A powered glove turns at the wrist on two pivots, one on each side. This part joins a bent flange of the hand plate to one of them.

Datum: the pivot axis; x toward the fingers, y toward the back of the hand, z outward from the part's inner face at the pivot.

- Pivot: a plain bush, 8 mm outside, 3 mm deep in the part, with a 12 mm flange on the inner face. A 6 mm shoulder screw runs in it; its 10 mm head bears on an 11 mm washer, 1 mm thick, whose underside is at z = 5.2. The head should hardly stand out.
- Flange: its outside leans outward by 14° toward the palm and is turned 5.5° in plan. Two M4 screws come through it from inside and leave its outside at (32.5, -4.3, 1.6) and (42.4, -5.3, 2.8).
- The part sets the axis to within a few hundredths, also after removal.
- Load: about 50 N across the axis, 20 N along it.
- 240 a year.

Two faces at a compound angle, a fine bore and threads point to milling from solid 6061-T6. A bent strip could neither hold the axis nor give the screws enough thread.

The pad's inner face is cut to the flange's own slope, so the plate isn't bent when the screws are tightened. The pad is 11 mm thick, which leaves metal over 7 mm of blind M4 thread and the drill's run-out. Its outer edge is bevelled at 45°.

Screws alone would let the axis shift in their clearance. Two 2.5 mm dowels, pressed 4.2 mm deep and 19.5 mm apart, are to set it. As the flange is drawn, they miss the few hundredths: its hole for the dowel nearer the pivot is 2.53 mm wide and leaves 0.013 mm each way, but the one for the other dowel is round and 2.6 mm wide, which leaves 0.05 mm. The axis lies 31 mm from the nearer dowel, so with that hole it can be off by 0.01 + 0.06 x 31 / 19.5 = 0.1 mm after removal. The hand plate's designer is therefore asked to make it a slot before any parts are made, 2.53 mm wide and 2.8 mm long, along the line through both dowels. With the slot the axis comes back to within 0.013 + 0.026 x 31 / 19.5 = 0.05 mm, and the pitches of the two parts may differ by 0.15 mm. On the little finger's side the slot would break through the flange's edge, so the inside corner beside it is asked for with a radius of 7 mm instead of 3 mm; that leaves 1.3 mm of metal.

Round the pivot the part is 18 mm wide and 8.4 mm thick. A 12 mm recess takes washer and head, with its floor at 5.2 mm and a 3 mm wall round it. The bush sees about 50 / (6 x 4) = 2 MPa. Pad and pivot boss meet in a step whose radius is that of a cutter 9.5 mm wide.

The model, in CadQuery:

```python
"""Hand link mirrored."""

import math
import cadquery as cq

PITCH = {2: 0.4, 2.5: 0.45, 3: 0.5, 4: 0.7, 5: 0.8}
PRESS_HOLE = 2.48
PLATE_TOP = 19
FLARE = 14
FLANGE = (
    cq.Location((44, 52.5, PLATE_TOP))
    * cq.Location((0, 0, 0), (0, 0, 1), 5.5)
    * cq.Location((0, 0, 0), (1, 0, 0), FLARE - 90)
)  # thumb side: x forward, y down, z outward
LINK_SCREWS = [(-11, 24), (-1, 25)]
LINK_DOWELS = [(-14, 29.5), (3, 20)]
LINK_DOWEL_IN = 4.2
FORE_Y, FORE_T, FORE_R, WRIST_PLAY = 48.2, 6, 9, 0.4  # the play takes up the widths of the printed shell and the bent plate
BUSH_D = 8
BUSH_T = 1
HINGE_Y, HINGE_OUT = FORE_Y + FORE_T + WRIST_PLAY + BUSH_T, 64
SHOULDER_L = 8
PIVOT_RECESS = 12
THRUST_T = 1
PIVOT_SEAT = SHOULDER_L - BUSH_T - THRUST_T - 2 * WRIST_PLAY  # the floor of the recess in the hand link, under that washer
PAD_AT, PAD_R, PAD_T, PAD_FROM, PAD_BEVEL, NECK_R, PAD_TAP = (42, -5), 10, 11, 23, 2.5, 4.7625, 7
PAD_CROWN, NECK_X = [(-36, 21.9), (-2, 26)], 12  # the bevelled crown's middle line, on the flange; where it has run out
# the flange in the frame of the thumb-side hand link: z outward, y toward the palm
PAD = cq.Location((0, 0, 0), (1, 0, 0), 90) * cq.Location((0, -HINGE_Y, 0)) * FLANGE


def blind_hole(at, d, depth, core, end):
    """A hole up into the pad from the flange, with a narrower run-out and a drill point."""
    hole = (
        cq.Workplane("XZ")
        .polyline([(0, 0), (d / 2, 0), (d / 2, depth), (core, depth), (core, end), (0, end + 0.36 * core)])
        .close()
        .revolve(360, (0, 0, 0), (0, 1, 0))
    )
    return cq.Workplane(obj=hole.val().moved(PAD * cq.Location((at[0], at[1], 0))))


def blind_thread(at, d, depth):
    """A tapped hole, and the tap drill's run-out and point under it."""
    return blind_hole(at, d, depth, (d - PITCH[d]) / 2, depth + 3 * PITCH[d])


def blind_seat(at, d, depth):
    """A reamed hole, and the drill's run-out and point under it."""
    return blind_hole(at, d, depth, round(d - 0.2, 1) / 2, depth + 0.6)


def hand_link_blank():
    """The link's side outline at full height, with the bore for the bush."""
    reach = math.hypot(*PAD_AT)
    arm_r = FORE_R - 2
    height = 2 * PAD_T
    arm = cq.Workplane("XY").center(reach / 2, 0).slot2D(reach + 2 * arm_r, 2 * arm_r).extrude(height)
    pad = cq.Workplane("XY").center(0.825 * reach, 0).slot2D(0.35 * reach + 2 * PAD_R, 2 * PAD_R).extrude(height)
    return (
        cq.Workplane("XY")
        .circle(FORE_R)
        .extrude(height)
        .union(arm)
        .union(pad)
        .edges("|Z")
        .filter(lambda e: abs(abs(e.Center().y) - arm_r) < 0.01)  # the corners along the arm's sides
        .fillet(8)
        .cut(cq.Workplane("XY").circle(BUSH_D / 2).extrude(height))
        .rotate((0, 0, 0), (0, 0, 1), math.degrees(math.atan2(-PAD_AT[1], PAD_AT[0])))
    )


def make_hand_link():
    boss = HINGE_OUT - HINGE_Y
    flange = cq.Plane(PAD)

    above_flange = cq.Workplane(flange).box(300, 300, 100, centered=(True, True, False))
    step = (
        cq.Workplane("XY")
        .box(PAD_FROM + 2 * FORE_R, 4 * PAD_R, 3 * PAD_T - boss, centered=(False, True, False))
        .translate((-2 * FORE_R, 0, boss))
        .edges(">X and <Z")
        .fillet(NECK_R)
    )

    # the pad's top and its bevel
    (ax, ay), (bx, by) = PAD_CROWN
    foot_r = PAD_R - PAD_BEVEL + PAD_T
    crown = (
        cq.Workplane(flange)
        .center((ax + bx) / 2, (ay + by) / 2)
        .slot2D(math.hypot(bx - ax, by - ay) + 2 * foot_r, 2 * foot_r, math.degrees(math.atan2(by - ay, bx - ax)))
        .extrude(PAD_T, taper=45)
    )
    neck = (
        cq.Workplane("XY")
        .box(-ax, 4 * PAD_R, 4 * PAD_T, centered=False)
        .translate((NECK_X + ax, -2 * PAD_R, -PAD_T))
    )

    recess = cq.Workplane("XY", origin=(0, 0, PIVOT_SEAT)).circle(PIVOT_RECESS / 2).extrude(boss - PIVOT_SEAT + 1)

    link = hand_link_blank().intersect(above_flange).cut(step).intersect(crown.union(neck)).cut(recess)
    for at in LINK_SCREWS:
        link = link.cut(blind_thread(at, 4, PAD_TAP))
    for at in LINK_DOWELS:
        link = link.cut(blind_seat(at, PRESS_HOLE, LINK_DOWEL_IN))
    return link


result = make_hand_link().mirror("XZ")
```
